- Carries one propeller of a small quadcopter and its drive gear. 400,000 are needed a year.
- Datum: the underside of the lower bearing, z = 0, z up.
- Bearings: bore 3 mm, at z 0 to 2 and z 19.5 to 21.5. Both go on from the propeller's end.
- Gear: plastic, bore 3.02 mm, z -2.8 to 0, also fitted from the propeller's end. It must not turn on the shaft.
- Propeller: a hexagonal socket, 2.63 mm over its flats, from z 22.2 to 30.3, where its web rests on the shaft's end. An M1.6 screw reaches 3.3 mm into the shaft.
- Lift of 0.72 N must reach the gear's lower face.
- Torque: 6 mN m at 7,500 rpm, up to 10 mN m for moments; blades strike things.
- Room below ends at z -3.9. Damp grass, no seals.

Damp grass and no seals call for stainless steel, and this number of plain stepped pins calls for heading from wire. Head and hexagon are formed without cutting. Knurling, drilling and tapping follow, and the bearing length is ground to 3 mm.

The head is 4.2 mm across and 0.6 mm thick. It lies under the gear, so lift bears on a shoulder and not on a press fit. Above it a knurl of 3.1 mm, 2.5 mm long, bites into the gear's 3.02 mm bore.

The hexagon measures 2.55 mm over its flats and 2.94 mm over its corners, so bearings and gear slide over it. Its end is drilled 6 mm deep and tapped for 4.5 mm, more than the screw's 3.3 mm. The thinnest wall there is 0.47 mm. As a tube of 2.55 by 1.6 mm it sees about 10 / 2.75 = 3.6 MPa in shear, which leaves plenty for blade strikes.

The model, in build123d:

```python
"""Rotor shaft, z up. The brief's datum, the underside of the lower bearing, lies at z = PLATE_Z = 17.2 here."""

from build123d import *

PLATE_Z = 17.2
BEARING_BORE = 3
GEAR_Z = 14.4
SHAFT_FOOT, SHAFT_HEAD_D = 13.8, 4.2  # the head under the gear carries the lift
SHAFT_TOP, SHAFT_HEX_Z, SHAFT_HEX, KNURL_D = 47.5, 39.4, 2.55, 3.1
THREAD_D = 1.6
THREAD_L = 4.5
THREAD_DRILL = 1.25
THREAD_DRILL_L = 6


def turned(profile, x=0):
    """A round piece from its half section (radius, z), about an upright axis at x."""
    with BuildPart() as body:
        with BuildSketch(Plane.XZ):
            with BuildLine():
                Polyline([(x + r, z) for r, z in profile], close=True)
            make_face()
        revolve(axis=Axis((x, 0, 0), (0, 0, 1)))
    return body.part


head, knurl, journal = SHAFT_HEAD_D / 2, KNURL_D / 2, BEARING_BORE / 2
with BuildPart() as shaft:
    add(turned([(0, SHAFT_FOOT), (head - 0.2, SHAFT_FOOT), (head, SHAFT_FOOT + 0.2), (head, GEAR_Z), (knurl, GEAR_Z), (knurl, PLATE_Z - 0.3), (journal, PLATE_Z - 0.3), (journal, SHAFT_HEX_Z), (0, SHAFT_HEX_Z)]))
    with BuildSketch(Plane.XY.offset(SHAFT_HEX_Z)):
        RegularPolygon(SHAFT_HEX / 2, 6, major_radius=False)
    extrude(amount=SHAFT_TOP - SHAFT_HEX_Z)
    add(turned([(SHAFT_HEX / 2 - 0.1, SHAFT_TOP), (knurl, SHAFT_TOP), (knurl, SHAFT_TOP - 0.5)]), mode=Mode.SUBTRACT)
    drill, floor = THREAD_DRILL / 2, SHAFT_TOP - THREAD_DRILL_L
    add(turned([(0, SHAFT_TOP), (THREAD_D / 2, SHAFT_TOP), (THREAD_D / 2, SHAFT_TOP - THREAD_L), (drill, SHAFT_TOP - THREAD_L), (drill, floor), (0, floor - 0.6 * drill)]), mode=Mode.SUBTRACT)

result = shaft.part
```
